On a vegetable planter, a coil spring holds up a fork that wipes soil off the planting beak. This part anchors the spring's lower end to a cross tube.

- The tube is a 30 mm square steel section with corners of 3.5 mm radius. Datum is its centre, with x to the rear and z up. The part stands on its front face, at x = -15.
- The spring's hook hangs at x = -39, z = 27. From there the spring runs up and to the rear at 30 degrees, or at 26 degrees when the fork gives way. Its coils are 16 mm across and begin 8.7 mm from the centre of the hook's hole.
- The hook is bent from 1.8 mm wire and must swing freely round the part's edge. Allow 8 mm from the centre of the hook's hole to the edge at most.
- Pull: about 25 N at rest; allow 50 N when the fork gives way.
- Wet soil falls on it.
- 300 a year.

Fifty newtons is little, so the hook and the weld set the shape, not strength. A flat lug of 4 mm S235, laser-cut and welded on edge to the tube, is enough.

The root is 15 mm high, from z = -11 to z = 4, which keeps it on the 23 mm of flat between the rounded corners. From there the outline widens to a nose of 7 mm radius round the hook's hole. The spring's line passes 38 mm from the root's middle, so 50 N gives 1.9 N m and about 13 MPa there. The lug is narrowest just off the root, 9.9 mm across at the upper corner; the spring's line passes 33 mm from the middle of that section, so 50 N gives 1.6 N m and about 25 MPa, still far below the steel's 235 MPa.

The hole is 6.6 mm, wide enough for the 1.8 mm wire to turn in after painting. It leaves 3.7 mm of steel to the edge, which the hook can reach round.

The coils set the root's upper corner. With a root centred on the tube's face, up to z = 11, the lug's sloping upper edge would cut into the first coil's underside by 0.1 mm at rest and by 0.8 mm when the fork gives way. With the corner at z = 4 the coils clear by 0.5 mm even then.

The part in build123d (millimetres):

```python
"""Spring lug, drawn flat: x runs to the rear and y up, the tube's centre lies at (497, 325), and z is the thickness."""

from math import acos, atan2, cos, degrees, dist, radians, sin
from build123d import *

def polar(r, angle, about=(0, 0)):
    return (about[0] + r * cos(radians(angle)), about[1] + r * sin(radians(angle)))


def heading(a, b):
    return degrees(atan2(b[1] - a[1], b[0] - a[0]))


CLEAR = {3: 3.4, 4: 4.5, 5: 5.5, 6: 6.6, 8: 9, 10: 11, 12: 13}
WIPER_ANCHOR = (458, 352)
HOOK_R = 7
CLOSING_PIVOT = (497, 325)
CLOSING_BOX = 30


def wrap(*circles):
    """The outline that a string takes round circles (x, y, r), anticlockwise; a negative r is a hollow."""
    normals = [heading(a, b) - degrees(acos(max(-1, min(1, round((a[2] - b[2]) / dist(a[:2], b[:2]), 12))))) for a, b in zip(circles, circles[1:] + circles[:1])]
    edges = []
    for k, (c, after) in enumerate(zip(circles, circles[1:] + circles[:1])):
        turn = (normals[k] - normals[k - 1]) % 360 - (360 if c[2] < 0 else 0)
        if c[2]:
            edges.append(Edge.make_three_point_arc(*(polar(c[2], normals[k - 1] + turn * t, c) for t in (0, 0.5, 1))))
        a, b = polar(c[2], normals[k], c), polar(after[2], normals[k], after)
        if dist(a, b) > 1e-4:
            edges.append(Edge.make_line(a, b))
    return Face(Wire(edges))


def slab(face, z0, z1, mode=Mode.ADD, on=Plane.XY, taper=0):
    """Extrudes a sketch from z0 to z1 above a plane."""
    face = face if face.normal_at().Z * (z1 - z0) > 0 else -face
    extrude(on.offset(z0) * face, abs(z1 - z0), taper=taper, mode=mode)


def rounds(d, places, z0, z1, mode=Mode.ADD, on=Plane.XY):
    """Round bosses, or holes, from z0 to z1 above a plane."""
    with Locations(*(on * Pos(*p, (z0 + z1) / 2) for p in places)):
        Cylinder(d / 2, abs(z1 - z0), mode=mode)


def holes(d, places, z0=-1000, z1=1000, on=Plane.XY):
    rounds(d, places, z0, z1, Mode.SUBTRACT, on)


face = CLOSING_PIVOT[0] - CLOSING_BOX / 2
with BuildPart() as p:
    slab(wrap((face, CLOSING_PIVOT[1] - 11, 0), (face, CLOSING_PIVOT[1] + 4, 0), (*WIPER_ANCHOR, HOOK_R)), 0, 4)  # the low upper corner clears the spring's coils
    holes(CLEAR[6], [WIPER_ANCHOR])

result = p.part
```
